- A belt idler hangs under a machine's transfer table. This piece sets its height, so that the belt runs level.
- From the floor: underside of the table plate 830 mm, top face of the idler's hub 752 mm.
- One M16 screw comes up through the hub's 17 mm bore and through this piece into a thread in the table. It clamps all three.
- The belt pushes the idler sideways with up to 2.5 kN, 32 mm below the hub's top face. Nothing else braces it.
- The idler must not tilt, or the belt will wander.
- Only 20 a year; indoors and damp.

The post is a spacer that must not rock, so what counts is a broad, square end. The belt's moment at the table is 2.5 kN × (78 + 32) mm = 275 N m. A ring 50 mm outside and 18 mm inside, clamped with about 70 kN by the screw, only starts to gape at 70,000 × (50² + 18²) / (8 × 50) = 494 N m. The joint stays shut, and bending in the post is 23 MPa.

The length is 830 − 752 = 78 mm. Both ends are faced square to the bore, since any error there tilts the idler. The 18 mm bore leaves the M16 screw free.

Bright S235 bar already has a good outside, so the work is facing and drilling on a lathe, and then paint. Both ends are masked and stay bare, since paint there would creep under the clamp, slacken the screw and tilt the idler.

CAD program (CadQuery, mm):

```python
"""Short idler post. It stands on the idler's hub: z = 0 is 752 mm above the floor."""

import cadquery as cq

LOW_TOP = 830
PULLEY_L = 90
PULLEY_Z = 585
IDLER_L = 64

IDLER_ZS = [PULLEY_Z + PULLEY_L * k + (PULLEY_L - IDLER_L) / 2 for k in (1, 0)]
outside = 50
bore = 18
length = LOW_TOP - IDLER_ZS[0] - IDLER_L

result = cq.Workplane("XY").circle(outside / 2).circle(bore / 2).extrude(length)
```
